An ultrasonic sensor under a cleaning robot tells carpet from hard floor. It needs a mount that keeps the chassis's vibration out of it.

Heights are above the floor; everything shares one upright axis.

- Sensor: 10 mm diameter, 10 mm long, face down at 19 mm; its lead leaves at the top.
- Chassis: a 15.8 mm hole from 23.5 to 29 mm, with a flat rim of 19 mm diameter at 29 mm.
- Bottom cover: a funnel ending in a 16.4 mm hole, from 18.5 to 20 mm, which the mount must not press against.
- The mount goes in from above, the sensor from below, both without tools or glue.
- The sensor works at 300 kHz, near dust and splashes.
- One per robot, 200,000 a year.

Rubber holds the sensor, damps vibration and keeps splashes out in one piece. EPDM stands water, and the plain round shape suits compression moulding.

The outside is 16 mm in a 15.8 mm hole, and the bore is 9.8 mm for a 10 mm sensor, so both grip by squeeze alone. That leaves about 3 mm of rubber between sensor and chassis.

A collar of 19 mm, 2 mm thick, rests on the chassis's rim and stops the sleeve from dropping through. Its inner edge closes in to 7 mm: the sensor comes up against it at 29 mm, which sets its face at 19 mm, and the lead passes through. Only friction keeps the sleeve from rising, so a finger holds the collar on the rim while the sensor is pushed in. The lower end stands 0.5 mm below the sensor's face to shield its edge.

From the chassis's underside at 23.5 mm to the lower end, the outside is only 15 mm. At 16 mm all the way down, the sleeve would clear the cover's hole by only 0.2 mm all round, and by about 0.14 mm once the sensor has stretched it. Moulding tolerances and the cover's play on its screws can use that up, and the sleeve would then press on the cover. The 15 mm leaves about 0.6 mm with the sensor in.

The model, in FreeCAD:

```python
"""Carpet sleeve."""

import FreeCAD as App
import Part
from FreeCAD import Vector

CARPET_Z = 19
FLOOR = 23.5  # the chassis's underside; below it the sleeve is narrower, to stay clear of the cover


def turned(profile):
    """A solid of revolution about z from points (r, z)."""
    points = [Vector(r, 0, z) for r, z in profile]
    face = Part.Face(Part.makePolygon(points + [points[0]]))
    return face.revolve(Vector(0, 0, 0), Vector(0, 0, 1), 360)


result = turned([(4.9, CARPET_Z - 0.5), (7.5, CARPET_Z - 0.5), (7.5, FLOOR), (8, FLOOR), (8, 29), (9.5, 29), (9.5, 31), (3.5, 31), (3.5, 29),
                 (4.9, 29)])
Part.show(result)
```
